A toy robot needs a black cat face that fills an opening in the head, 57.6 mm wide and about 40 mm up the slope, on a surface curved to a 130 mm radius about a crosswise axis. Measured from the point midway between the eyes, across and up the slope, two lugs of the head lie 7.4 mm under the surface at (±19.5, 3.6), where 2.3 mm screws from behind enter by 5.6 mm; glowing eye rings, 7.44 x 9.84 mm outside, 0.94 mm wide and 3 mm deep, sit at (±10, 0) with LEDs behind them; ledges lie under the chin at ±10, and rests under the brow at 0 and ±12, their level tops 17.1 mm below and 7.44 mm above the point between the eyes. The slope rises at 41 degrees. Children will press on it with their thumbs, no screw may show, and the yearly number is 50,000.

Black ABS, moulded square to the face, gives a 1.8 mm curved shell with 0.15 mm of play in its opening. Two bosses behind it reach back 7.4 mm to the lugs. Their holes are 6.1 mm deep, enough for 5.6 mm of screw, and stay closed in front.

Each eye is a ring-shaped window, so its pupil would fall out. Two bridges, 1.2 mm wide and in the rear half of the wall only, hold it, and the glowing ring passes in front of them.

A thumb bends the panel most where the screws are far away. Two feet under the chin therefore end 0.1 mm above the head's ledges, and the brow 0.15 mm above its rests; a push closes these gaps and goes into the head.

The brow is scooped out between two ears and rounded 1.5 mm. A groove 0.5 mm wide and 0.35 mm deep draws the outline of a screen.

CAD program (CadQuery, mm):

```python
"""Face panel, in its place on the robot: z is up from the floor, and the front is toward -y.

FACE has its origin midway between the eyes, with x across and y up the slope.
"""

import math
import cadquery as cq

DRAFT = 0.6
PLAY = 0.15
SCREW_D = 2.3
PILOT_D = 1.8
BOSS_D = 4.6
FACE_R, FACE_CENTRE, FACE_TILT, FACE_T = 130, (60.75, 80.8), 41, 1.8
FACE_OUTLINE = [(0, -21.1), (12, -20.5), (21.5, -18.5), (26.7, -15.4), (28.8, -10.5), (28.5, -3), (26.7, 4.8), (24.3, 12.4), (21.4, 18.6), (20, 21)]
SCREEN_OUTLINE = [(0, -18.4), (13, -17.7), (21.3, -15.8), (25, -12.3), (25.5, -7), (23.8, 0.6), (21, 6.2), (16.5, 8.7), (9.3, 9.8), (0, 10.1)]
SCREEN_LINE_W, SCREEN_LINE_DEPTH = 0.5, 0.35
BROW_Y, BROW_Z, BROW_HALF, BROW_RISE, EAR = -13.4, 187.5, 16.5, 0.2, (21.6, 189.4)
CROWN_Y, EAR_TOP_Z, BROW_ROUND = -9.2, 189.8, 1.5
EYE_X = 10
EYE_RADII = (3.8, 5)
EYE_RING = 1.1
EYE_BRIDGE = 1.2
FACE_SCREW = (19.5, 3.6)
FACE_BOSS_DEPTH = 7.4
CHIN_REST_X = 10
CHIN_REST_Z = 161.8
CHIN_FOOT_VS = (-20, -16)
FACE = cq.Plane(
    origin=(0, FACE_CENTRE[0] - FACE_R * math.sin(math.radians(FACE_TILT)), FACE_CENTRE[1] + FACE_R * math.cos(math.radians(FACE_TILT))),
    xDir=(1, 0, 0),
    normal=(0, -math.sin(math.radians(FACE_TILT)), math.cos(math.radians(FACE_TILT))),
)
SIDES = (-1, 1)


def lean(length):
    return length * math.tan(math.radians(DRAFT))


def block(xs, ys, zs):
    size = [abs(b - a) for a, b in (xs, ys, zs)]
    return cq.Workplane("XY").box(*size).translate(tuple(sum(pair) / 2 for pair in (xs, ys, zs)))


def cone(at, way, d0, d1, length):
    return cq.Workplane(obj=cq.Solid.makeCone(d0 / 2, d1 / 2, length, at, way))


def peg(at, way, d, length):
    """A drafted pin that is d across at its tip."""
    return cone(at, way, d + 2 * lean(length), d, length)


def pilot(mouth, way, depth):
    """The hole for a thread-forming screw, with its lead-in."""
    return peg(mouth, way, PILOT_D - lean(depth), depth).union(cone(mouth, way, SCREW_D + 0.1, PILOT_D, 0.3))


def both_sides(half):
    """The points of a symmetric line, from those of its right half, which begins on the centre line."""
    return [(-x, v) for x, v in half[:0:-1]] + list(half)


def shifted(points, by):
    """The points of a line, moved square to it, to the left."""
    ways = [(cq.Vector(*b) - cq.Vector(*a)).normalized() for a, b in zip(points, points[1:])]
    ways = [(a + b).normalized() for a, b in zip(ways[:1] + ways, ways + ways[-1:])]
    return [(p[0] - w.y * by, p[1] + w.x * by) for p, w in zip(points, ways)]


def face_drum(depth=0.0):
    """All that lies so far under the face's surface."""
    return cq.Workplane("YZ", origin=(-50, *FACE_CENTRE)).circle(FACE_R - depth).extrude(100)


def face_prism(inset, top, depth):
    return (
        cq.Workplane(FACE)
        .workplane(offset=top)
        .spline(shifted(both_sides(FACE_OUTLINE), inset))
        .close()
        .extrude(-top - depth)
    )


def ear_line():
    """The top of the head seen from the front: the brow between the ears."""
    slope = (EAR[1] - BROW_Z) / (EAR[0] - BROW_HALF)
    ear_z = BROW_Z + slope * (30 - BROW_HALF)
    return [(-30, ear_z), (-BROW_HALF, BROW_Z), (BROW_HALF, BROW_Z), (30, ear_z), (30, 200), (-30, 200)]


def screen_loop(by):
    loop = both_sides(SCREEN_OUTLINE)[1:]
    return shifted(loop[-1:] + loop + loop[:1], by)[1:-1]


screen_line = (
    cq.Workplane(FACE)
    .workplane(offset=1)
    .spline(screen_loop(-SCREEN_LINE_W / 2), periodic=True, makeWire=True)
    .spline(screen_loop(SCREEN_LINE_W / 2), periodic=True, makeWire=True)
    .extrude(-5)
    .cut(face_drum(SCREEN_LINE_DEPTH))
)

hollow = face_drum(FACE_T).cut(block((-60, 60), (-80, 80), (BROW_Z - 1, 220)))

feet = (
    cq.Workplane(FACE)
    .workplane(offset=-FACE_T - 0.5)
    .pushPoints([(s * CHIN_REST_X, sum(CHIN_FOOT_VS) / 2) for s in SIDES])
    .rect(1.1, CHIN_FOOT_VS[1] - CHIN_FOOT_VS[0])
    .extrude(-8, taper=DRAFT)
    .cut(block((-20, 20), (-50, 0), (150, CHIN_REST_Z + 0.1)))
)

# the scoop between the ears rises toward the back
scoop = cq.Face.makeFromWires(
    cq.Wire.makePolygon([cq.Vector(x, BROW_Y - 8, z - 8 * BROW_RISE) for x, z in ear_line()], close=True)
)
scoop = scoop.fillet2D(5, cq.Workplane(obj=scoop).vertices("<Z").vals())
scoop = cq.Solid.extrudeLinear(scoop, cq.Vector(0, 16, 16 * BROW_RISE))

part = (
    face_prism(PLAY, 2, 8)
    .intersect(face_drum())
    .cut(hollow)
    .cut(block((-40, 40), (CROWN_Y, 20), (170, 200)))
    .cut(block((-40, 40), (-50, 20), (EAR_TOP_Z, 200)))
    .cut(cq.Workplane(obj=scoop))
)
front = part.faces("%CYLINDER").filter(lambda face: face.normalAt().z > 0).sort(lambda face: face.Area())[-1]
part = (
    front.edges()
    .filter(lambda edge: edge.Center().z > BROW_Z - 0.1 and abs(edge.Center().x) < EAR[0] - 1.6)
    .fillet(BROW_ROUND)
)
part = part.cut(screen_line)

# a ring-shaped window for each eye; two bridges behind the lens carry the pupil
eyes = [(s * EYE_X, 0) for s in SIDES]
windows = (
    cq.Workplane(FACE)
    .workplane(offset=1)
    .pushPoints(eyes)
    .ellipse(*EYE_RADII)
    .pushPoints(eyes)
    .ellipse(*(r - EYE_RING for r in EYE_RADII))
    .extrude(-4)
)
bridges = cq.Workplane(FACE).workplane(offset=-FACE_T / 2).pushPoints(eyes).rect(12, EYE_BRIDGE).extrude(-3)
part = part.cut(windows.cut(bridges))

for s in SIDES:
    tip = FACE.toWorldCoords((s * FACE_SCREW[0], FACE_SCREW[1], -FACE_BOSS_DEPTH))
    length = FACE_BOSS_DEPTH - FACE_T + 0.3
    part = part.union(peg(tip + FACE.zDir * length, FACE.zDir * -1, BOSS_D, length))
    part = part.cut(pilot(tip, FACE.zDir, 6.1))

result = part.union(feet)
```
